Please design the long member that carries pedals, screen and steering ahead of a simulator's seat frame; there is one on each side. Measure everything forward from the mouth of its socket.

The socket has a 25.5 mm bore, 58 mm deep behind the mouth, and clamps on bare metal. An aluminium clamp with a 25.8 mm bore grips the member at 397 mm. At the front, a turned steel plug is welded in: its 25.4 mm head begins at 780 mm, and its spigot, 21.9 mm in diameter, reaches 16 mm back into the member.

With the driver's legs on the pedals and 0.5 g added, bending at the socket's mouth reaches 176 Nm. Don't count on help from other bracing. It is used indoors and painted where it shows. We need 200 a year.

Both the socket and the clamp ask for a 25.4 mm round, so only wall and steel are free to meet the bending. A common 1.6 mm wall has a section modulus of 670 mm³ and would see 263 MPa, above the yield of S235. A 3 mm wall has 1061 mm³ and sees 166 MPa. In S355 that leaves a factor of two.

The length is 780 + 58 = 838 mm, sawn square.

The thick wall leaves a bore of 19.4 mm, too small for the 21.9 mm spigot. The front end is therefore drilled out to 22.2 mm, 17 mm deep, with a 7/8 inch drill in a jig. That thins the wall to 1.6 mm only at the tip, far from the highest bending.

There are no cross holes, so nothing weakens the tube at the socket. Paint is masked off where the socket grips.

The model, in build123d:

```python
"""Rail."""

import math
from functools import cache
from build123d import *

TUBE, TUBE_WALL, RAIL_WALL = 25.4, 1.6, 3
FRAME_FRONT = -90
COLLAR_LENGTH = 32
SOCKET_FLANGE = 8
RAIL_DEPTH = 58
FRONT_X = -927
SADDLE_HEAD = 17
SADDLE_END = 33
X, Y, Z = Vector(1, 0, 0), Vector(0, 1, 0), Vector(0, 0, 1)
UP = (Align.CENTER, Align.CENTER, Align.MIN)


def sin(degrees):
    return math.sin(math.radians(degrees))


def cos(degrees):
    return math.cos(math.radians(degrees))


def tan(degrees):
    return math.tan(math.radians(degrees))


def frame(point, z=Z, x=None):
    """A plane at a point, with its x axis as near to x as z allows."""
    z = Vector(z).normalized()
    x = Vector(x) if x is not None else (X if abs(z.X) < 0.9 else Y)
    return Plane(Vector(point), x_dir=x - z * x.dot(z), z_dir=z)


def spot(plane, x=0.0, y=0.0, z=0.0):
    return plane.origin + plane.x_dir * x + plane.y_dir * y + plane.z_dir * z


def shifted(plane, x=0.0, y=0.0, z=0.0):
    return frame(spot(plane, x, y, z), plane.z_dir, plane.x_dir)


SOCKET_MOUTH = FRAME_FRONT - SOCKET_FLANGE - COLLAR_LENGTH
RAIL_END = SOCKET_MOUTH + RAIL_DEPTH


def outline(points, corner=0.0):
    """A polygon; a point may carry its own corner radius as a third number."""
    points = [tuple(p) for p in points]
    turning = sum(a[0] * b[1] - a[1] * b[0] for a, b in zip(points, points[1:] + points[:1]))
    with BuildSketch() as shape:
        Polygon(*[p[:2] for p in (points if turning > 0 else points[::-1])], align=None)
        for p in points:
            if radius := (p[2] if len(p) > 2 else corner):
                fillet(shape.vertices().sort_by_distance((*p[:2], 0))[0], radius)
    return shape.sketch


def rod(d, start, end, on=Plane.XY, points=((0, 0),), mode=Mode.ADD):
    """Round features along a plane's z."""
    with Locations(*[shifted(on, x, y, min(start, end)) for x, y in points]):
        Cylinder(d / 2, abs(end - start), align=UP, mode=mode)


def bore(d, start, end, on=Plane.XY, points=((0, 0),)):
    rod(d, start, end, on, points, Mode.SUBTRACT)


def turned(profile, mode=Mode.ADD):
    """Revolves a list of (diameter, z) about z; a third number is a corner's radius."""
    revolve(Plane.XZ * outline([(d / 2, *rest) for d, *rest in profile]), Axis.Z, mode=mode)


def round_tube(length, holes=(), d=TUBE, wall=TUBE_WALL):
    """A tube along z; each cross hole is (z, the angle from x of the side where the bolt's head lies, diameter)."""
    rod(d, 0, length)
    bore(d - 2 * wall, 0, length)
    for z, angle, hole in holes:
        bore(hole, -d, d, frame((0, 0, z), (cos(angle), sin(angle), 0)))


RAIL_LENGTH = RAIL_END - FRONT_X - SADDLE_HEAD
RAIL_MOUTH, RAIL_MOUTH_DEPTH = 22.225, SADDLE_END - SADDLE_HEAD + 1  # a 7/8 inch drill


@cache
def make_rail():
    """The rails carry the whole front as cantilevers, so their wall is thick; the front end is drilled out for the saddle plug.
    z = 0 is the front end, and z runs rearward: the socket's mouth lies at z = 780."""
    with BuildPart() as rail:
        round_tube(RAIL_LENGTH, wall=RAIL_WALL)
        turned([(0, 0), (RAIL_MOUTH, 0), (RAIL_MOUTH, RAIL_MOUTH_DEPTH), (0, RAIL_MOUTH_DEPTH + RAIL_MOUTH / 2 / tan(59))], Mode.SUBTRACT)
    return rail.part


result = make_rail()
```
